This is the driven half of an exoskeleton's knee: cords turn it, and it carries the shank. The yearly need is 200. It swings between walls 26 mm apart on a 20 mm pin, in two 20 x 37 x 12 mm tapered roller bearings set back to back. Four 2.5 mm cords wrap it at 24 mm pitch radius, 6.1 and 10.4 mm to each side of its middle; their eyes hang on 8 mm pins 29 mm from the axis, 21 degrees to each side of the shank's line. The cords are wound endless, so each side of an eye has half the yarn and is 1.8 mm thick. An arc scale of 24.5 mm inner radius and 8 mm width sits between the cords. The shank tube, bored 22 mm, begins 62 mm below the axis and is cross-pinned at 80 mm with two 6 x 10 mm pins, one from each side, which stop 4 mm from the centre line. Sensor wires enter from the side at 56 mm and go down the tube, from 72 mm on in a nylon guide of 6 mm outside diameter, glued into the link. End stops meet flanks 18 mm from the centre line. Peak torque is 69 N m.

Bearings, cord drum, end stops and tube joint all have to agree with one axis, so I make them one piece, milled from 7075-T6. Hard anodising protects the drum from the cords.

The hub is 25 mm thick, which leaves 0.5 mm to each wall. Its drum surface has a radius of 22.75 mm, which puts a 2.5 mm cord at 24 mm, and leaves 4.3 mm round the bearing seats. A raised middle land carries the scale and separates the inner cords. Pockets beside the pin holes make room for the cord eyes.

Below, the arm ends in a 21.95 mm spigot, 33 mm long, for the bonded tube. At the drive's peak its root sees 69 N m / 1,030 mm³ = 67 MPa. A 6 mm bore up the spigot meets an 8 mm cross hole, so the wires never pass outside the tube joint. The link is symmetrical through its thickness, and turned over it fits the other leg.

CAD program (CadQuery, mm):

```python
"""Knee link."""

import math
import cadquery as cq

LEAD_IN = 0.4
RUNNING_FIT = 0.05
BEARING_FIT = 0.01
DRUM_R = 24
CORD_D = 2.5
JOINT_BEARING = (20, 37, 12)
JOINT_SEAT = round(JOINT_BEARING[1] - BEARING_FIT, 2)
ARM_HALF, LINK_HALF, WEB_HALF = 18, 12.5, 4.8
LAND_R, LANE_FLOOR = 24.5, 9  # the outer cords run between this height and the walls
POST_D = 8
POST_R = 29
POST_ANGLE = 21
ROD_D = 22
LOCK_PIN = (6, 10)
SHANK_TUBE = (62, 222)
SPIGOT_L = 33
SPIGOT_PIN = 80
WIRE_DROP = 56
WIRE_GUIDE = (4, 6, 128)
WIRE_GROMMET = (2.1, 8, 4)


def polar(r, degrees):
    return r * math.cos(math.radians(degrees)), r * math.sin(math.radians(degrees))


def heading(a, b):
    """Direction of the tangent from circle a to circle b, each (x, y, r); a negative r is passed clockwise."""
    dx, dy = b[0] - a[0], b[1] - a[1]
    return math.degrees(math.atan2(dy, dx) + math.asin((a[2] - b[2]) / math.hypot(dx, dy)))


def on(circle, angle):
    """Point of a circle where the path round it has this direction."""
    x, y = polar(circle[2], angle - 90)
    return circle[0] + x, circle[1] + y


def outline(*circles):
    """A profile bounded by tangents and arcs, anticlockwise round circles (x, y, r): r > 0 convex, r < 0 concave."""
    profile = cq.Workplane("XY").moveTo(*on(circles[0], heading(circles[-1], circles[0])))
    for before, here, after in zip(circles[-1:] + circles[:-1], circles, circles[1:] + circles[:1]):
        arrive, leave = heading(before, here), heading(here, after)
        turn = (leave - arrive) % 360 if here[2] > 0 else -((arrive - leave) % 360)
        profile = profile.threePointArc(on(here, arrive + turn / 2), on(here, leave)).lineTo(*on(after, leave))
    return profile.close()


POSTS = {s: polar(POST_R, 270 + s * POST_ANGLE) for s in (-1, 1)}  # in a link: -1 for the cord that extends the joint, 1 for the one that flexes it


def link_body(*flank):
    """A driven link in three layers, from the circles of its arm's flank.
    The cords that extend the joint lie next to the land, those that flex it next to the walls; each ends in a pocket round its post."""
    (x, y), root = POSTS[1], DRUM_R - CORD_D / 2
    neck, pocket = (ARM_HALF + 4, -18.5, -4), (x, y, root + 0.05 - POST_R)
    lip = (ARM_HALF - 1, y + pocket[2] - 1, 1)
    plain, pocketed = (*flank, neck), (*flank, lip, pocket)
    body = cq.Workplane("XY")
    for half, r, front, back in (
        (WEB_HALF, LAND_R, plain, plain),
        (LANE_FLOOR, root, plain, pocketed),
        (LINK_HALF, root, pocketed, pocketed),
    ):
        profile = outline(*front, (0, 0, r), *[(-a, b, c) for a, b, c in reversed(back)])
        layer = profile.extrude(half, both=True)
        body = body.union(layer) if body.solids().size() else layer
    for side in (">Z", "<Z"):
        body = (
            body.faces(side)
            .workplane(origin=(0, 0, 0))
            .cskHole(JOINT_SEAT, JOINT_SEAT + 2 * LEAD_IN, 90, depth=JOINT_BEARING[2])
        )
    return (
        body.faces(">Z")
        .workplane(origin=(0, 0, 0))
        .hole(round(JOINT_SEAT - 5))
        .faces(">Z")
        .workplane(origin=(0, 0, 0))
        .pushPoints(list(POSTS.values()))
        .hole(POST_D)
    )


def make_knee_link():
    end = SHANK_TUBE[0]
    spigot = cq.Workplane("XZ", origin=(0, -end, 0)).circle((ROD_D - RUNNING_FIT) / 2).extrude(SPIGOT_L)
    return (
        link_body((ARM_HALF - 3, 3 - end, 3))
        .union(spigot)
        .faces("<Y")
        .workplane(origin=(0, 0, 0))
        .hole(WIRE_GUIDE[1], end + SPIGOT_L - WIRE_DROP + 2)  # way for the foot's wires
        .faces(">Z")
        .workplane(origin=(0, -WIRE_DROP, 0))
        .hole(WIRE_GROMMET[1])
        .faces(">Z")
        .workplane(origin=(0, -SPIGOT_PIN, 0))
        .hole(LOCK_PIN[0])
    )


result = make_knee_link()
```
